We need one bracket that hangs either a caster or a drive axle's block under a cart's rail, on either side. That makes 800 a year.

Datum: the middle of its lower mounting face. M8 screws come from below on 45 across x 75 along. The rail is a 25 mm square steel tube running lengthwise, centred 10 outboard, its underside 58 up; the deck is 83 up. Keep within 45 across and 60 along, each way.

At the drive wheels, a brake 112 across, its axis 45 below the face, begins with its plate 29.5 outboard. A 10 mm cable sleeve rises 39 inboard on the centre line, and a 4 mm lead rises 29 to one side of it. An M6 cable adjuster, running lengthwise, must be held 20 outboard and 38 up.

Worst load: 966 N upward at a wheel 77.5 outboard of the datum.

The wheel's offset matters more than its weight: 966 × 77.5 = 75 N m twists the bracket about its lengthwise middle line. A channel with two legs across the rail takes half of that in each leg.

Between the screws and a leg the floor is twisted by 37.5 N m. In 4 mm sheet, 80 wide, the shear is 3 × 37,500 / (80 × 16) = 88 MPa. In 3 mm it would be 156 MPa, beyond the roughly 136 MPa at which S235 yields in shear. So it is 4 mm S235, laser-cut and bent to a channel 110 long and 78 high.

Each leg has a notch 25.4 wide, and reaches 20 up beside the rail for welding. The floor is notched 11.5 deep over 70 at both edges, one for the brake, one for the leads. Both legs have a 6.6 hole for the adjuster. The bracket can therefore be turned half round for the other side. The four 10.7 holes seat M8 weld nuts, drilled in a jig.

CAD program (CadQuery, mm):

```python
"""Wheel bracket. A channel that straddles the rail; it takes a caster or an axle block, and a leg anchors the brake's release cable."""

import cadquery as cq

CLEAR = {3: 3.4, 4: 4.5, 5: 5.5, 6: 6.6, 8: 9}  # ISO 273 clearance holes
WELD_NUT = {6: (8, 11, 5), 8: (10.5, 14, 6.5)}  # DIN 929: pilot, flats, height
WELD_GAP, PILOT_PLAY = 0.2, 0.2
DECK_Z = 215
SKIN = 2
UNDER_DECK = DECK_Z - SKIN
TUBE = 25
FRAME_Z = UNDER_DECK - TUBE
RAIL_X = 190
PLATE = 4
BRACKET_X = 180
BRACKET_Z = 130
BRACKET = (80, 110, 78)
MOUNT_HOLES = (45, 75)
BRACKET_NOTCH = (11.5, 70)  # depth and length: the brake stands in one, and the wheel's leads rise through the other
HARNESS_Z = 168
BOWDEN_X = 200

UP = (True, True, False)

width, length, height = BRACKET

# the inside radius of the bends is one thickness
inside = (
    cq.Workplane("XY", origin=(0, 0, PLATE))
    .box(width, length - 2 * PLATE, height, centered=UP)
    .edges("|X and <Z")
    .fillet(PLATE)
)
bracket = (
    cq.Workplane("XY")
    .box(width, length, height, centered=UP)
    .edges("|X and <Z")
    .fillet(2 * PLATE)
    .cut(inside)
    .edges("|Y and >Z")
    .chamfer(8)
)

rail = cq.Workplane("XY", origin=(RAIL_X - BRACKET_X, 0, FRAME_Z - BRACKET_Z)).box(
    TUBE + 2 * WELD_GAP, length, TUBE, centered=UP
)
notches = (
    cq.Workplane("XY")
    .pushPoints([(-width / 2, 0), (width / 2, 0)])
    .box(2 * BRACKET_NOTCH[0], BRACKET_NOTCH[1], PLATE, centered=UP)
    .edges("|Z")
    .fillet(PLATE)
)
mount_holes = (
    cq.Workplane("XY")
    .rarray(*MOUNT_HOLES, 2, 2)
    .circle((WELD_NUT[8][0] + PILOT_PLAY) / 2)
    .extrude(PLATE)
)
bowden_hole = (
    cq.Workplane("XZ")
    .center(BOWDEN_X - BRACKET_X, HARNESS_Z - BRACKET_Z)
    .circle(CLEAR[6] / 2)
    .extrude(length, both=True)
)

result = bracket.cut(rail).cut(notches).cut(mount_holes).cut(bowden_hole)
```
